- Job: the vessel of a cheap, reusable 500 mL conical laboratory flask. The user reads the level through it and holds it by the neck.
- Volume: 120 mL or more free above 500 mL; marks at 200, 300, 400 and 500 mL, within 5%.
- Cap, measured from its ceiling: GL 45 thread (45 x 4 mm) from 15.7 to 3 mm below; from there the wall narrows to 41.2 mm across at the ceiling; lower edge 23.6 mm below. A 30° half-angle cone is 36.7 mm across at its tip, 3 mm below, and 39.4 mm across 0.7 mm below. It wedges into the mouth by 0.2 mm a side at 2.2 N·m; worst torque 3.1 N·m.
- The cap weighs 10 g, centred 6 mm below the rim.
- Bench: stands on a 10° slope, empty or filled; no rocking at 5 kPa inside. A 50 mm stirring bar turns on the floor.
- Limits: 125 mm across, 200 mm high, 80 g.
- Steam at 121 °C, ethanol, dilute bleach. No pressure vessel: heated or steamed only with the cap loose.
- 40,000 a year.

Steam and price point to polypropylene. The body is far wider than its mouth, so I blow mould it in two halves, with a 1.6 mm wall and a 12.5 mm heel radius that helps the wall stay even.

A 112 mm body and a cone of 17.5° half-angle put 500 mL at 80.4 mm, well below the neck, with 160 mL free above. The 37.8 mm bore meets the cap's cone partway up its slope, which leaves room for scatter either way. A plain 2 mm spigot above the thread guides the cap on.

The base is recessed 3 mm to lift the weld and any bulge off the bench. The recess runs out at front and back, so both mould halves release it. The two feet left reach 22 mm each way, and the flask, empty and capped, tips at about 16°. The recess's flat top, 59 mm wide inside, carries the stirring bar.

The marks are round grooves 0.25 mm deep, centred on one half so that they draw.

The part in CadQuery (millimetres):

```python
"""Flask, z up from the bench. The closed cap's ceiling is at z = 180.7."""

from math import cos, pi, radians, tan
import cadquery as cq

THREAD_D = 45  # nominal, and drawn plain at that size; the neck itself measures 44.7, the cap 45.3
PITCH = 4
TURNS = 3
THREAD_L = TURNS * PITCH
SPIGOT_D = 41.6  # plain end of the neck, just under the thread's root
SPIGOT_L = 2
RUN_OUT = 1.5  # slope at each end of the thread
BODY_D = 112
HEEL_R = 12.5
CONE_ANGLE = 17.5
NECK_D = 41
BLEND_R = 10
RIM_Z = 179
WALL = 1.6
BORE_D = NECK_D - 2 * WALL  # the wide mouth of a plastic flask; the GL 45 bore of 30 is that of thick glass necks
THREAD_TOP = RIM_Z - SPIGOT_L
THREAD_END = THREAD_TOP - THREAD_L
PUSH_UP = 3  # keeps the pinch-off weld, and the bulge of a warm, closed flask, off the bench; flat, for a stirring bar
PUSH_UP_W = 72  # between the feet
RAMP_ANGLE = 30
BASE_R = 5
FOOT_D = 86  # the circle on which both feet stand
DISH_ANGLE = 3  # the feet rise inward, so that they stay on that circle under pressure
MARKS_ML = (200, 300, 400, 500)  # true levels over this base
MARK_ARC = 28
MARK_R = 0.6
MARK_DEPTH = 0.25


def cone_r(z, inset=0):
    """Radius at height z of the cone that is tangent to the heel."""
    a = radians(CONE_ANGLE)
    return BODY_D / 2 - HEEL_R + (HEEL_R - inset) / cos(a) - (z - HEEL_R) * tan(a)


def cone_z(r, inset=0):
    """Height at which that cone has radius r."""
    return (cone_r(0, inset) - r) / tan(radians(CONE_ANGLE))


def make_form(inset, finish):
    """Base, heel, cone and neck as a solid, up to the points that finish the neck."""
    neck, ramp = NECK_D / 2 - inset, radians(RAMP_ANGLE)
    foot, heel, blend = (FOOT_D / 2, inset), (cone_r(inset, inset), inset), (neck, cone_z(neck, inset))
    start = (0, inset + FOOT_D / 2 * tan(radians(DISH_ANGLE)))
    section = cq.Sketch().polygon([start, foot, heel, blend, *finish, (0, RIM_Z), start])
    for corner, radius in ((foot, HEEL_R - inset), (heel, HEEL_R - inset), (blend, BLEND_R + inset)):
        section = section.reset().vertices(cq.selectors.NearestToPointSelector((*corner, 0))).fillet(radius)
    form = cq.Workplane("XZ").placeSketch(section.reset()).revolve(360, (0, 0, 0), (0, 1, 0))

    # Push-up, blended into feet and heel
    half, run = PUSH_UP_W / 2 + inset * tan(ramp / 2), PUSH_UP / tan(ramp)
    push_up = (
        cq.Workplane("XZ", origin=(0, BODY_D, 0))
        .polyline([
            (-half - run, inset - PUSH_UP),
            (half + run, inset - PUSH_UP),
            (half - run, inset + PUSH_UP),
            (-half + run, inset + PUSH_UP),
        ])
        .close()
        .extrude(2 * BODY_D)
        .edges("|Y and >Z")
        .fillet(BASE_R + inset)
    )
    # The outline of the push-up, without the straight edges that run along its roof
    around = cq.selectors.BoxSelector(
        (-PUSH_UP_W / 2 - 1, -BODY_D, -1), (PUSH_UP_W / 2 + 1, BODY_D, inset + PUSH_UP + 0.01)
    )
    return (
        form.cut(push_up)
        .edges(around)
        .filter(lambda e: e.geomType() != "LINE" or e.Center().z < inset + PUSH_UP / 2)
        .fillet(BASE_R - inset)
    )


def make_room():
    """What the liquid fills."""
    # Straight behind the thread, where the blown wall follows the ridge
    return make_form(WALL, [(BORE_D / 2, RIM_Z)])


def level(ml):
    """Height of the liquid at that volume, worked down from the top of the cone."""
    z = cone_z(NECK_D / 2) - BLEND_R
    below = cq.Workplane("XY").box(2 * BODY_D, 2 * BODY_D, z, centered=(True, True, False))
    spare = make_room().intersect(below).val().Volume() - 1000 * ml
    return cone_z((cone_r(z, WALL) ** 3 + 3 * spare * tan(radians(CONE_ANGLE)) / pi) ** (1 / 3), WALL)


def make_outside():
    """The face that the blow mould forms."""
    crest, spigot = THREAD_D / 2, SPIGOT_D / 2
    outside = make_form(0, [(NECK_D / 2, THREAD_END - RUN_OUT), (crest, THREAD_END), (crest, THREAD_TOP - RUN_OUT),
                            (spigot, THREAD_TOP), (spigot, RIM_Z)])
    # Graduation: shallow round grooves, which draw from the mould and leave no notch
    marks = (
        cq.Workplane("XZ")
        .pushPoints([(cone_r(z, MARK_DEPTH - MARK_R), z) for z in map(level, MARKS_ML)])
        .circle(MARK_R)
        .revolve(MARK_ARC, (0, 0, 0), (0, 1, 0))
        .rotate((0, 0, 0), (0, 0, 1), -90 - MARK_ARC / 2)
    )
    return outside.cut(marks)


result = make_outside().cut(make_room())
```
